The base joins a vacuum transmitter to its port and holds the sensing cell. Heights are from the port face.

- Port: DN 16 ISO-KF. The clamp needs a neck of at most 20 mm up to 15 mm.
- Passage at least 8 mm, draining to the port; dead volume at most 4.5 cm³.
- Stack, from below: O-ring 27 × 2 mm at 1.5 mm height, round a loose support ring (27 outside, 25 bore, 2 thick, 0.3 clear of the cell); cell 32.4 × 5.2 mm; ceramic ring 14 mm long. A clamp ring bears on ceramic and base together.
- Clamp ring: three M3 screws, 4 mm engaged, radius 18.8 mm, at 110, 250 and 350°. Lifting load 540 N.
- Cap: 48.4 mm outside, bore 44.7 mm, O-ring 42 × 1.5 mm. Catches 43.1 mm across, tips 5.5 to 5.9 mm above its rim. Ribs 1.5 mm wide at 60, 200 and 300°, from 5.3 mm up, reaching in to radius 20.5 mm.
- Vacuum to 6 bar absolute; alcohol; 2,000 a year.

Nearly every face is round and several of them seal, so the base is turned from stainless 303 bar, which cuts cleanly, and then passivated. The 10 mm bore leaves 2.75 mm of wall in a 15.5 mm neck. A funnel drains the chamber.

The pocket is 32.6 mm across. Its floor lies 1.5 + 5.2 + 14 = 20.7 mm below the top face, so the clamp ring's stop sets the seal's squeeze at 25%. A seat 0.8 mm deeper locates the support ring.

Outside, the cap stops on a 48 mm band. The 43.9 mm spigot above it has a 42.3 mm groove, which squeezes the cap's O-ring by 20%, and a snap groove 42.9 mm across. A 12° lead-in from 42.7 mm spreads the catches. Three milled keyways, 2 mm wide and 5 mm deep, stop more than 1 mm above the seal groove and so do not cut it.

The M3 holes are blind and lie outside the process seal. They leave 1 mm of wall to the pocket.

CAD program (build123d, mm):

```python
"""Base."""

from math import cos, radians, sin, tan
from build123d import *

KF_D, KF_RIM, KF_TAPER = 30, 3, 15
KF_RECESS_D, KF_RECESS = 17.2, 2.5
NECK_D, NECK_FILLET, BORE_D = 15.5, 2, 10
BAND_D, BAND_Z, BAND_H = 48, 24, 11.5
UNDERSIDE = 20  # degrees of the cone between neck and band
EDGE = 0.2  # broken edges
RIM_Z = BAND_Z + BAND_H
NECK_FROM = KF_RIM + (KF_D - NECK_D) / 2 * tan(radians(KF_TAPER))
NECK_TO = BAND_Z - (BAND_D - NECK_D) / 2 * tan(radians(UNDERSIDE))
SPIGOT_D, BASE_H = 43.9, 45.5
LEAD_IN_D, LEAD_IN = 42.7, 2.8  # 12 degrees, for the cap's catches and its seal
SEAL_GROOVE_D = 42.3
SEAL_Z = 38
GROOVE_W = 2
SNAP_GROOVE_D, SNAP_Z, SNAP_FLAT = 42.9, 41.8, 0.4  # SNAP_Z: the edge that the catches hook under
HOOK, RAMP = 45, 25  # degrees to the axis of the upper and lower flanks of groove and catch
KEY_ANGLES, KEYWAY_W, KEYWAY = (60, 200, 300), 2, 5  # uneven, so that the cap goes on one way only
CELL_T = 5.2
DECOUPLER_T, RING_BORE_D = 14, 25  # bears on the cell's solid rim, over the O-ring
POCKET_D = 32.6
GLAND_H = 1.5
SUPPORT_SEAT_D = 27.1
SUPPORT_SEAT = 0.8
FUNNEL_Z = 21.5  # drains the chamber; dead volume 3.9 cm3
DECOUPLER_Z = BASE_H - DECOUPLER_T
CELL_Z = DECOUPLER_Z - CELL_T
GLAND_Z = CELL_Z - GLAND_H
SUPPORT_Z = GLAND_Z - SUPPORT_SEAT
SCREW_D = 3
SCREW_PITCH = 0.5
BOLT_R = 18.8
BOLT_TURN = 50
BOLT_TAPPED, BOLT_DRILLED = 6, 7.5
KEY_R = 20.6


def polar(radius, angle):
    return radius * cos(radians(angle)), radius * sin(radians(angle))


BOLT_ANGLES = [angle + BOLT_TURN for angle in KEY_ANGLES]
BOLTS = [polar(BOLT_R, angle) for angle in BOLT_ANGLES]


def snap_section(root_d, outer_d):
    """Corners of the snap groove or of a catch, from the top down, at their heights on the base."""
    root, outer = root_d / 2, outer_d / 2
    top = SNAP_Z - (SPIGOT_D / 2 - root) / tan(radians(HOOK))
    return [(outer, top + (outer - root) / tan(radians(HOOK))), (root, top), (root, top - SNAP_FLAT),
            (outer, top - SNAP_FLAT - (outer - root) / tan(radians(RAMP)))]


with BuildPart() as base:
    with BuildSketch(Plane.XZ) as outside:
        Polygon((0, 0), (KF_D / 2, 0), (KF_D / 2, KF_RIM), (NECK_D / 2, NECK_FROM), (NECK_D / 2, NECK_TO),
                (BAND_D / 2, BAND_Z), (BAND_D / 2, RIM_Z), (SPIGOT_D / 2, RIM_Z), (SPIGOT_D / 2, BASE_H - LEAD_IN),
                (LEAD_IN_D / 2, BASE_H), (0, BASE_H), align=None)
        fillet(outside.vertices().group_by(Axis.X)[1], NECK_FILLET)
        Polygon(*snap_section(SNAP_GROOVE_D, SPIGOT_D), align=None, mode=Mode.SUBTRACT)
        with Locations((SEAL_GROOVE_D / 2, SEAL_Z)):
            Rectangle(GROOVE_W, GROOVE_W, align=(Align.MIN, Align.CENTER), mode=Mode.SUBTRACT)
    revolve()
    with BuildSketch(Plane.XZ):  # centring recess, bore, funnel, seats of support ring and O-ring, cell pocket
        Polygon((0, 0), (KF_RECESS_D / 2, 0), (KF_RECESS_D / 2, KF_RECESS), (BORE_D / 2, KF_RECESS),
                (BORE_D / 2, FUNNEL_Z), (RING_BORE_D / 2, SUPPORT_Z), (SUPPORT_SEAT_D / 2, SUPPORT_Z),
                (SUPPORT_SEAT_D / 2, GLAND_Z), (POCKET_D / 2, GLAND_Z), (POCKET_D / 2, BASE_H), (0, BASE_H), align=None)
    revolve(mode=Mode.SUBTRACT)
    broken = [(KF_D, 0), (KF_RECESS_D, 0), (BORE_D, KF_RECESS), (BAND_D, RIM_Z), (POCKET_D, BASE_H),
              (SPIGOT_D, SEAL_Z - GROOVE_W / 2), (SPIGOT_D, SEAL_Z + GROOVE_W / 2)]
    circles = base.edges().filter_by(GeomType.CIRCLE)
    chamfer([e for e in circles if (round(2 * e.radius, 2), round(e.arc_center.Z, 2)) in broken], EDGE)
    with BuildSketch(Plane.XY.offset(BASE_H)):
        for angle in KEY_ANGLES:
            SlotCenterPoint(polar(SPIGOT_D / 2, angle), polar(KEY_R, angle), KEYWAY_W)
    extrude(amount=-KEYWAY, mode=Mode.SUBTRACT)
    with Locations((0, 0, BASE_H)), Locations(*BOLTS):
        CounterBoreHole((SCREW_D - SCREW_PITCH) / 2, SCREW_D / 2, BOLT_TAPPED, BOLT_DRILLED)

result = base.part
```
